Each of our bench sanders stands on four of these, so we need 12,000 a year. The foot grips a kitchen worktop or a bench and holds the base clear of it.

The base is a 2 mm plate with a tapped M4 hole for each foot, 9 mm in from two edges; its corner has an 8 mm radius. The screw comes from below: M4 x 8, with a pan head 8 mm across and 3.1 mm high. It should fill the plate's thread, and its head must never touch the bench. Other nuts and screw ends hang 6 mm below the plate and must clear the bench too.

One foot may carry 50 N. Expect water, and steel and abrasive dust.

A compression-moulded rubber foot gives grip, and 12,000 a year pays for a small mould. It is 11.5 mm high, so the nuts that hang 6 mm below the plate clear the bench by 5.5 mm.

The screw decides the inside. A 4.5 mm web under its head leaves 3.5 mm of the 8 mm shank: 2 mm for the plate and 1.5 mm to spare. The recess below is 8.6 mm wide for the 8 mm head and 7 mm deep, which keeps the head 3.9 mm off the bench.

The outside tapers from 15 mm at the plate to 12.5 mm at the sole, so the foot leaves a mould that parts at its top face. At 15 mm it stays 1.5 mm inside the plate's edges. The sole's edge is rounded to 1.5 mm. That leaves a flat ring only about 0.6 mm wide, which will bed down under load.

The part in OpenSCAD (millimetres):

```openscad
// Foot.

$fn = 96;

CLEAR_M4 = 4.5;
FOOT_H = 11.5;
FOOT_TOP_D = 15;
FOOT_SOLE_D = 12.5;
FOOT_R = 1.5;
FOOT_WEB = 4.5;
FOOT_RECESS_D = 8.6;

eps = 0.01;

module foot_profile() {
    lean = atan((FOOT_TOP_D - FOOT_SOLE_D) / 2 / FOOT_H);  // wall angle from vertical
    arc_x = FOOT_SOLE_D / 2 - FOOT_R * tan((90 - lean) / 2);
    steps = 16;

    polygon(concat(
        [[0, 0]],
        [for (i = [0 : steps])
            let (a = -90 + (90 - lean) * i / steps)
            [arc_x + FOOT_R * cos(a), FOOT_R + FOOT_R * sin(a)]],
        [[FOOT_TOP_D / 2, FOOT_H], [0, FOOT_H]]
    ));
}

module foot() {
    difference() {
        rotate_extrude() foot_profile();

        // screw clearance
        translate([0, 0, -eps])
            cylinder(d = CLEAR_M4, h = FOOT_H + 2 * eps);

        // screw head recess, open at the sole
        translate([0, 0, -eps])
            cylinder(d = FOOT_RECESS_D, h = FOOT_H - FOOT_WEB + eps);
    }
}

foot();
```
